- Free-running front wheel of a robotic mower, in a fork that swivels.
- The axle lies 37.5 mm above ground.
- It turns on two sealed ball bearings, 8 x 16 x 5 mm, whose outer faces stand 14 mm each side of the wheel's middle. Spacers on the axle bear on their inner rings.
- The fork's cheeks are 36 to 37 mm apart. Its crown is 43 mm above the axle, but the head of the swivel stem comes within 39 mm of it.
- Load: 40 N at most, half the mower's weight on one wheel. Speed about 100 rpm.
- It runs through wet grass, soil and sand, and is turned on the spot often.
- Yearly need: 40,000.

Soft ground asks for a wide wheel, and the bearings already set 28 mm between their outer faces, so the tread is as wide. Glass-filled nylon is stiff enough to hold the bearings and wears slowly in sand. The mould parts in the middle plane.

The tread is crowned by 1.3 mm, so its edges don't dig in when the fork swivels. A 3.2 mm web joins rim and hub, with six ribs on each side, because a solid wheel this wide would sink and warp as it cools.

Each bearing seat is 15.92 mm across for a light press, and ends at a shoulder 9 mm from the middle. The spacers keep the bearings from walking out, so the seats need no tight grip and stay as moulded.

CAD program (CadQuery, mm):

```python
"""Caster wheel."""

import cadquery as cq

CORNER_R = 1.8
CASTER_R = 37.5
CASTER_W = 28

half = CASTER_W / 2
side = [(CASTER_R - 1.3, half), (CASTER_R - 3.5, half), (CASTER_R - 3.7, 1.6), (10.7, 1.6), (10.5, half), (8.4, half), (7.96, half - 0.5), (7.96, half - 5), (7.1, half - 5)]

wheel = (
    cq.Workplane("XZ")
    .polyline([*side, (6.9, 0), *((r, -z) for r, z in side[::-1])])
    .threePointArc((CASTER_R, 0), side[0])
    .close()
    .revolve(360, (0, 0), (0, 1))
    .edges("%CIRCLE")
    .filter(lambda e: 1 < abs(e.Center().z) < 2)
    .fillet(CORNER_R)
)

# six drafted ribs on each side of the web, from the hub to the rim
rib_start, rib_end = 9.5, CASTER_R - 2.4
ribs = (
    cq.Workplane("XY", origin=(0, 0, 1))
    .polarArray((rib_start + rib_end) / 2, 0, 360, 6)
    .rect(rib_end - rib_start, 1.8)
    .extrude(half - 1.5 - 1, taper=0.6)
)

result = wheel.union(ribs).union(ribs.mirror("XY"))
```
